The front of a floor vehicle is covered by a lift-off hood. This job is its upright wall, seen from above as a U.

Heights are from the deck it stands on, lengths forward from the hood's open rear end.
- Deck: 690 mm wide, with straight sides for 198 mm, then a half circle of 345 mm radius. The wall's outside is flush with it.
- Top sheet: 1.5 mm thick, welded on. Its upper face is 381.8 mm high at the rear and falls forward at 7°.
- Two pull handles, one a side: 85 × 41 mm bodies sunk into the wall, each with two M4 studs 99 mm apart, centred 84 mm along and 184 mm up.
- Three welded tabs on the deck with M6 threads, 28 mm up: one a side at 89 mm, one at the nose. They may be a millimetre out.

The hood weighs about 10 kg and is lifted by hand. 300 a year; people brush past it.

The plan has only one radius, so the wall can be a single strip: cut flat on the laser with all its openings, then rolled. It is nearly 1.5 m long when flat. Three pieces would need two welds in plain sight.

I use DC01 sheet of 1.5 mm, which rolls evenly and matches the top it is welded to. The upper edge follows the 7° slope and stops 0.2 mm under the top sheet, as a gap for the weld. The wall is about 380 mm high at the rear and 313 mm at the nose.

The handle openings are 86 × 42 mm, half a millimetre larger all round than the bodies, with a 4.5 mm hole for each stud. The screw holes are 8 mm for M6, because the tabs are welded and scatter. The edges at the foot and at the rear are broken by 0.3 mm, since hands meet them when the hood comes off.

CAD program (build123d, mm):

```python
"""Hood wall. The origin is on the floor under the vehicle's rear axle, and the front is toward -y.
The deck's top is at z = 308, and the hood's open rear end at y = -332."""

from build123d import *

SUB = Mode.SUBTRACT
UP = (0, 0, 1)
FRONT = (0, -1, 0)
T15 = 1.52
CLEAR = {3: 3.4, 4: 4.5, 5: 5.5, 6: 6.6, 8: 9, 10: 11, 12: 13.5, 16: 17}
COVER_HOLE = 8  # for M6, with room for a weldment's scatter
WELD_GAP = 0.2
EDGE_BREAK = 0.3  # brushed onto the cut edges that a hand meets
HALF = 345
NOSE_Y = -530
DECK_Z = 308
TAB_HOLE = 28
SEAM_Y, SEAM_Z, SLOPE = -330, 690, 7
HOOD_END = SEAM_Y - 2
HANDLE_AT = (-416, 492)
HANDLE_CUT = (86, 42)
HANDLE_STUD = 49.5
HOOD_SCREW_Y = -421
TOP = Pos(0, SEAM_Y, SEAM_Z) * Rot(SLOPE, 0, 0)


def polygon(points):
    """A face through corners (x, y) or (x, y, radius)."""
    if sum(a[0] * b[1] - a[1] * b[0] for a, b in zip(points, [*points[1:], points[0]])) < 0:
        points = points[::-1]
    face = Face(Wire.make_polygon([p[:2] for p in points]))
    for x, y, r in (p for p in points if len(p) == 3):
        face = face.fillet_2d(r, [face.vertices().sort_by_distance((x, y, 0))[0]])
    return face


def contour(points, mode=Mode.ADD):
    add(polygon(points), mode=mode)


def panel(x0, x1, y0, y1, r=0, mode=Mode.ADD):
    contour([(x, y, r) if r else (x, y) for x, y in ((x0, y0), (x1, y0), (x1, y1), (x0, y1))], mode)


def drill(d, way, depth, *points):
    add([Solid.make_cylinder(d / 2, depth, Plane(origin=p, z_dir=way)) for p in points], mode=SUB)


def brushed(blank, pick):
    """A sheet piece as it leaves the deburring brush, with the picked edges broken."""
    with BuildPart() as p:
        add(blank)
        chamfer(pick(p.part), EDGE_BREAK)
    return p.part


def lengthwise(cut_faces, t):
    """The edges that run along those cut faces of a sheet."""
    return [edge for face in cut_faces for edge in face.edges() if edge.length > 2 * t]


def hood_plan(r):
    with BuildSketch() as plan:
        with Locations((0, NOSE_Y + 400)):
            SlotCenterToCenter(800, 2 * r, rotation=90)
        panel(-HALF - 1, HALF + 1, HOOD_END, 800, mode=SUB)
    return plan.sketch


def hood_wall_blank():
    with BuildPart() as p:
        extrude(Pos(0, 0, DECK_Z) * (hood_plan(HALF) - hood_plan(HALF - T15)), SEAM_Z - DECK_Z, dir=UP)
        split(bisect_by=Plane(TOP).offset(-T15 - WELD_GAP), keep=Keep.BOTTOM)
        with BuildSketch(Plane.YZ):
            with Locations(HANDLE_AT):
                RectangleRounded(*HANDLE_CUT, 3)
                with GridLocations(2 * HANDLE_STUD, 0, 2, 1):
                    Circle(CLEAR[4] / 2)
            with Locations((HOOD_SCREW_Y, DECK_Z + TAB_HOLE)):
                Circle(COVER_HOLE / 2)
        extrude(amount=HALF, both=True, mode=SUB)
        drill(COVER_HOLE, FRONT, HALF, (0, NOSE_Y - 10, DECK_Z + TAB_HOLE))
    return p.part


def outline(wall):
    ends = [*wall.faces().filter_by(Axis.Z).group_by(Axis.Z)[0], *wall.faces().filter_by(Axis.Y).group_by(Axis.Y)[-1]]
    top = lengthwise(wall.faces().filter_by(Plane(TOP)), T15)
    return lengthwise(ends, T15) + [edge for edge in top if abs((edge @ 0).X) > HALF - T15 / 2]

result = brushed(hood_wall_blank(), outline)
```
